This is the part of a robot arm that turns on the waist and carries the shoulder. Datum: the waist axis, in the waist reducer's output face.

- Below: the output, 176 mm across, with eight M10 on a 156 mm circle, at angles you may choose. A 121.5 mm gear turns above it, its screws' heads up to 24 mm.
- Waist motor: upright, 78 mm to the far side, flange 41 mm up, pilot 70, four M6 on 90. Its 40.5 mm pinion meshes with the gear, in grease.
- Centre: a 45 mm cable tube; cables leave to both sides.
- Shoulder axis: 110 mm ahead, 227 up. Reducer seat 28 mm to the near side, spigot 136, sixteen M6 on 147. Motor seat 20 mm to the far side, pilot 95, four M8 on 115.
- Front: a stop lug's face 118 mm ahead, four M10, 14 and 38 mm to each side and 27 up.
- The arm's 25 mm bumpers need two stops, 95 and 120 mm from the shoulder axis, 138 and 86 degrees down from straight ahead. Each meets a pair, 48 and 76 mm to the near side.
- Dowels: 8 mm in the waist reducer's output, 78 mm ahead; 6 mm for the shoulder reducer's case, 73.5 mm below its axis. An 8 mm mastering pin passes down into the waist reducer's case, 71.4 mm ahead and as far to the near side.
- Cable guard: three M5 in the deck, two 98 mm behind and 45 to either side, one 48 behind and 96 to the near side. Cable clamp: one M5 in the upright's far face, 26 mm ahead and 87 up.

Peak torque: waist 980 N m, shoulder 1,000. 120 a year.

Seats face down, up, forward and to both sides, and two gear rooms must hold grease. One casting does that without joints. Ductile iron is stiff and tough, and sand moulds suit 120 a year.

It is cast on its side, parted in the plane of the waist axis. Everything cast hollow opens to one side or the other, so it needs no core. The bores and the rooms of the waist's gears are cut from the solid. The upright is 48 mm between the shoulder's two seats. A recess from each side leaves a 20 mm web, and a tunnel 48 mm wide lets the cables through.

The pinion runs in a blind pocket, 44 mm across and 37 deep, which breaks into the gear's room at the side. Its closed floor keeps the grease in.

Eight M10 hold the turret down. At 25 kN each and a friction of 0.15 they give 30 kN, where 980 N m on a 78 mm radius needs 12.6. They are spaced unevenly, so that a driver passes motor, upright and bosses. Two cast bosses on the near side meet the bumpers. The underside is machined first and is the datum for the rest.

CAD program (CadQuery, mm):

```python
"""Turret."""

import math
import cadquery as cq

SEAT_Z = 415  # the arm's seat above the floor
SHOULDER_OFFSET, SHOULDER_Z = 110, 870  # axis 2, ahead of axis 1 and above the floor
WAIST_SERVO_PILOT, WAIST_SERVO_PCD = 70, 90
SHOULDER_SERVO_PILOT, SHOULDER_SERVO_PCD = 95, 115
WAIST_REDUCER_PCD, WAIST_REDUCER_PIN, WAIST_REDUCER_PIN_ANGLE = 202, 8, -45
WAIST_REDUCER_OUT, WAIST_REDUCER_OUT_TOP, WAIST_REDUCER_OUT_PCD = 176, 39, 156
SHOULDER_REDUCER_D, SHOULDER_REDUCER_PCD, SHOULDER_REDUCER_SCREWS = 159, 147, 16
SHOULDER_REDUCER_SPIGOT, SHOULDER_REDUCER_SPIGOT_LENGTH = 136, 12
SHOULDER_REDUCER_PIN, SHOULDER_REDUCER_PIN_ANGLE = 6, -90
PILOT = 3  # how deep a reducer's output sits in its link
LEAD_IN, DRAFT = 0.5, 1.5
BASE_H = 189
WAIST_FILL = (-52, 25)
TURRET_Z = SEAT_Z + BASE_H + WAIST_REDUCER_OUT_TOP - PILOT
TURRET_R, TURRET_H, TURRET_DECK, TURRET_STEP_X = (110, 125), 60, 44, 50
HUB_Y = -28
SHOULDER_HUB_Y = 20
TURRET_BOLTS, TURRET_BOLT_Z = (40, 55, 125, 140, 222, 240, 258, 276), 32  # degrees round the waist, where a driver passes motor, upright and boss
WAIST_MODULE = 1.5
WAIST_GEAR_TEETH = 79
WAIST_PINION_TEETH = 25
GEAR_ROOM = (128, 28)
PINION_ROOM = (44, 37)  # blind, so that the grease stays in
WAIST_MOTOR_Y = WAIST_MODULE * (WAIST_GEAR_TEETH + WAIST_PINION_TEETH) / 2
WAIST_TUBE_D = 45
MOTOR_PAD_X, MOTOR_PAD_Y = 41, WAIST_MOTOR_Y - 44  # half the width of the waist motor's seat, and where it begins
TUNNEL_W, TUNNEL_Z = 48, (50, 80)
CLAMP_AT = (26, 90)
LUG_X = 118
LUG_TOP = 50
LUG_W = 100
LUG_SCREW_Y = (14, 38)
LUG_SCREW_Z = 30
GUARD_SCREWS = ((-98, 45), (-98, -45), (-48, -96))
SHOULDER_BOSSES = ((95, -138, 46, 24), (120, -86, 36, 40))  # radius, angle, length, width: round its axis; the length lies along the swing
SHOULDER_BOSS_Y = -88
STOP_DRAFT = 1
PITCH = {5: 0.8, 6: 1, 8: 1.25, 10: 1.5}
CLEAR = {10: 11}
COUNTERBORE = {10: 18}
POINT = math.tan(math.radians(20))  # a 140 degree drill's point, for each mm of radius
UP = (0, 0, 1)
DOWN = (0, 0, -1)
RIGHT = (1, 0, 0)
BACK = (0, 1, 0)
FRONT = (0, -1, 0)
BOTH = (-1, 1)


def facing(x, y, z, way=UP):
    """A place whose z axis looks along way."""
    return cq.Plane(origin=(x, y, z), xDir=BACK if way[0] else RIGHT, normal=way).location


def polar(radius, angle):
    return radius * math.cos(math.radians(angle)), radius * math.sin(math.radians(angle))


def ring(place, pcd, count, start=0):
    return [place * cq.Location((*polar(pcd / 2, start + 360 * k / count), 0)) for k in range(count)]


def turned(*profile):
    """A solid of revolution about z, from (radius, z) corners."""
    return cq.Workplane("XZ").polyline(profile).close().revolve(360, (0, 0, 0), (0, 1, 0)).val()


def placed(tool, places):
    return cq.Compound.makeCompound([tool.moved(place) for place in places])


def drilled(places, d, depth, blind=False):
    return placed(turned((0, 0), (d / 2, 0), (d / 2, -depth), (0, -depth - blind * POINT * d / 2)), places)


def tapped(places, d, depth):
    """Threads stand at their major diameter; under a blind one the tap drill runs on for two pitches."""
    pitch = PITCH[d]
    core, floor = round(d - pitch + 0.01, 1) / 2, -depth - 2 * pitch
    return placed(turned((0, 0), (d / 2, 0), (d / 2, -depth), (core, -depth), (core, floor), (0, floor - POINT * core)), places)


def reamed(places, d, depth):
    """A blind H7 dowel hole."""
    return placed(turned((0, 0), (d / 2, 0), (d / 2, -depth), (d / 2 - 0.1, -depth), (d / 2 - 0.1, -depth - 1), (0, -depth - 1 - POINT * (d / 2 - 0.1))), places)


def counterbored(places, screw, sink, depth):
    head, hole = COUNTERBORE[screw] / 2, CLEAR[screw] / 2
    return placed(turned((0, 0), (head, 0), (head, -sink), (hole, -sink), (hole, -depth), (0, -depth)), places)


def bored(place, d, depth):
    """An H7 seat with its lead-in."""
    return placed(turned((0, 0), (d / 2 + LEAD_IN, 0), (d / 2, -LEAD_IN), (d / 2, -depth), (0, -depth)), [place])


def grease_ports(places, wall):
    """Tapped for a sunk M8 plug, and drilled right through the wall."""
    return placed(turned((0, 4), (4, 4), (4, -10.5), (3.4, -10.5), (3.4, -wall - 2), (0, -wall - 2)), places)


def drafted(outline, above, below=0, angle=DRAFT):
    """A cast prism: the outline lies on the parting plane and leans in on both sides of it."""
    prism = cq.Workplane("XZ")
    for height in (above, -below):
        if height:
            prism = prism.union(cq.Workplane("XZ").placeSketch(outline).extrude(height, taper=angle))
    return prism


def softened(outline, height, radius):
    """A cast prism on the near side of the parting plane, with the rim of its end rounded."""
    return drafted(outline, height).faces("<Y").edges().fillet(radius)


def rounded_polygon(points, radius):
    return cq.Sketch().polygon([*points, points[0]]).vertices().fillet(radius).reset()


SHOULDER_AT = (SHOULDER_OFFSET, SHOULDER_Z - TURRET_Z)
SHOULDER_SEAT = facing(SHOULDER_AT[0], HUB_Y, SHOULDER_AT[1], FRONT)
SHOULDER_MOTOR_SEAT = facing(SHOULDER_AT[0], SHOULDER_HUB_Y, SHOULDER_AT[1], BACK)
WAIST_MOTOR_SEAT = facing(0, WAIST_MOTOR_Y, TURRET_DECK)
TURRET_HOLES = [facing(*polar(WAIST_REDUCER_OUT_PCD / 2, angle), TURRET_H) for angle in TURRET_BOLTS]
LUG_HOLES = [facing(LUG_X, side * y, LUG_SCREW_Z, RIGHT) for side in BOTH for y in LUG_SCREW_Y]
WAIST_FILL_HOLE = facing(*WAIST_FILL, TURRET_DECK - 4)
CLAMP_PLACE = facing(CLAMP_AT[0], SHOULDER_HUB_Y - 3, CLAMP_AT[1], BACK)
GUARD_SEAT_Z = TURRET_DECK - 4


def stop_boss(boss, axis, top):
    """Stands on the parting plane, beside an axis at (x, z)."""
    radius, angle, length, width = boss
    x, z = polar(radius, angle)
    long, short = max(length, width), min(length, width)
    outline = cq.Sketch().push([(axis[0] + x, axis[1] + z)]).slot(long - short, short, angle + 90 * (length > width)).reset()
    return drafted(outline, -top, angle=STOP_DRAFT)


def grease_holes(x, z, hub_d, spigot_length, angles):
    """Fill and drain plugs in the rim of a hub, behind the reducer's spigot."""
    centre = facing(x, HUB_Y + spigot_length + 12, z, FRONT)
    return [centre * cq.Location((0, 0, 0), (0, 0, 1), angle) * facing(hub_d / 2 - 1, 0, 0, RIGHT) for angle in angles]


SHOULDER_GREASE_HOLES = grease_holes(*SHOULDER_AT, SHOULDER_REDUCER_D, SHOULDER_REDUCER_SPIGOT_LENGTH, (0, 90))


def turret_body():
    """The turret's cast shape, parted at y = 0."""
    hub_r, (hub_x, hub_z), flare = SHOULDER_REDUCER_D / 2, SHOULDER_AT, (TURRET_R[1] - TURRET_R[0]) / TURRET_H
    low = -5.5
    deck = rounded_polygon([(-140, low), (140, low), (140, TURRET_H), (TURRET_STEP_X + 8, TURRET_H), (TURRET_STEP_X, TURRET_DECK), (-140, TURRET_DECK)], 6)
    tangent = []
    for angle in (175, 80, -20):
        x, z = polar(hub_r - 1, angle)
        tangent.append((hub_x + x, hub_z + z))
    upright = (
        cq.Sketch()
        .segment((TURRET_R[1] - 8, 36), tangent[2])
        .arc(tangent[2], tangent[1], tangent[0])
        .arc(tangent[0], (10, 135), (-50, 52))
        .segment((-50, 52), (-56, 36))
        .segment((-56, 36), (TURRET_R[1] - 8, 36))
        .assemble()
    )
    recess = rounded_polygon([(33, 72), (52, 72), (80, 128), (74, 146), (33, 160)], 7)
    hub = cq.Sketch().push([(hub_x, hub_z)]).circle(hub_r + 0.5).reset()
    motor_seat = rounded_polygon([(-47, 10), (47, 10), (47, TURRET_DECK + 5), (-47, TURRET_DECK + 5)], 4)
    lug = rounded_polygon([(90, low + 1), (LUG_X + 2, low + 1), (LUG_X + 2, LUG_TOP), (90, LUG_TOP)], 2)
    turret = (
        cq.Workplane(obj=turned((0, low), (TURRET_R[0] + flare * low, low), (TURRET_R[1], TURRET_H), (0, TURRET_H)))
        .intersect(drafted(deck, 130, 130, 1))
        .union(softened(upright, -HUB_Y - 3, 4))
        .union(softened(upright, SHOULDER_HUB_Y - 3, 4).mirror("XZ"))
        .union(drafted(hub, -HUB_Y, SHOULDER_HUB_Y, 1))
        .union(drafted(motor_seat, 0, WAIST_MOTOR_Y + 46, 1))
        .union(drafted(lug, LUG_W / 2 + 2, LUG_W / 2 + 2))
    )
    for face, way in ((HUB_Y, 1), (SHOULDER_HUB_Y, -1)):
        turret = turret.cut(cq.Workplane("XZ", origin=(0, face, 0)).placeSketch(recess).extrude(-14 * way, taper=5))
    arch = rounded_polygon([(side * TUNNEL_W / 2, TUNNEL_Z[k]) for side, k in ((-1, 0), (1, 0), (1, 1), (-1, 1))], 10)
    turret = turret.cut(drafted(arch, -HUB_Y, SHOULDER_HUB_Y, -DRAFT))  # the harness's way through the upright
    for boss in SHOULDER_BOSSES:
        turret = turret.union(stop_boss(boss, SHOULDER_AT, SHOULDER_BOSS_Y))
    return turret


def make_turret():
    """Origin: on the waist axis, in the turret's lower face. The reducer's output face, the brief's datum, lies 3 above it."""
    under = facing(0, 0, 0, DOWN)
    shoulder_pin = SHOULDER_SEAT * cq.Location((*polar(SHOULDER_REDUCER_PCD / 2, SHOULDER_REDUCER_PIN_ANGLE), 0))
    return (
        turret_body()
        .cut(cq.Workplane(origin=(0, 0, -20)).box(400, 400, 20, centered=(True, True, False)))
        .cut(cq.Workplane(origin=(LUG_X, -60, 0)).box(150 - LUG_X, 120, LUG_TOP, centered=False))
        .cut(cq.Workplane("XZ", origin=(0, MOTOR_PAD_Y, TURRET_DECK + 10)).slot2D(2 * MOTOR_PAD_X + 20, 20).extrude(-TURRET_R[1]))
        .cut(bored(under, WAIST_REDUCER_OUT, PILOT))
        .cut(drilled([under], *GEAR_ROOM))
        .cut(bored(facing(0, 0, GEAR_ROOM[1], DOWN), WAIST_TUBE_D, TUNNEL_Z[0] - GEAR_ROOM[1] + 7))
        .cut(bored(WAIST_MOTOR_SEAT, WAIST_SERVO_PILOT, 4))
        .cut(drilled([WAIST_MOTOR_SEAT], *PINION_ROOM))
        .cut(tapped(ring(WAIST_MOTOR_SEAT, WAIST_SERVO_PCD, 4, 45), 6, 10))
        .cut(counterbored(TURRET_HOLES, 10, TURRET_H - TURRET_BOLT_Z, TURRET_H))
        .cut(bored(SHOULDER_SEAT, SHOULDER_REDUCER_SPIGOT, SHOULDER_REDUCER_SPIGOT_LENGTH + 1))
        .cut(bored(SHOULDER_MOTOR_SEAT, SHOULDER_SERVO_PILOT, SHOULDER_HUB_Y - HUB_Y))
        .cut(tapped(ring(SHOULDER_SEAT, SHOULDER_REDUCER_PCD, SHOULDER_REDUCER_SCREWS, 180 / SHOULDER_REDUCER_SCREWS), 6, 13))
        .cut(tapped(ring(SHOULDER_MOTOR_SEAT, SHOULDER_SERVO_PCD, 4, 45), 8, 18))
        .cut(tapped(LUG_HOLES, 10, 17))
        .cut(drilled([shoulder_pin], SHOULDER_REDUCER_PIN, SHOULDER_REDUCER_PIN + 1, blind=True))
        .cut(reamed([facing(WAIST_REDUCER_OUT_PCD / 2, 0, PILOT, DOWN)], WAIST_REDUCER_PIN, WAIST_REDUCER_PIN + 0.5))
        .cut(drilled([facing(*polar(WAIST_REDUCER_PCD / 2, WAIST_REDUCER_PIN_ANGLE), TURRET_H)], WAIST_REDUCER_PIN, TURRET_H))  # takes the mastering pin
        .cut(tapped([CLAMP_PLACE], 5, 11))
        .cut(grease_ports(SHOULDER_GREASE_HOLES, (SHOULDER_REDUCER_D - SHOULDER_SERVO_PILOT) / 2))
        .cut(grease_ports([WAIST_FILL_HOLE], TURRET_DECK - GEAR_ROOM[1] - 3))
        .cut(drilled([facing(x, y, TURRET_DECK) for x, y in GUARD_SCREWS], 14, TURRET_DECK - GUARD_SEAT_Z))
        .cut(tapped([facing(x, y, GUARD_SEAT_Z) for x, y in GUARD_SCREWS], 5, 10))
    )


result = make_turret()
```
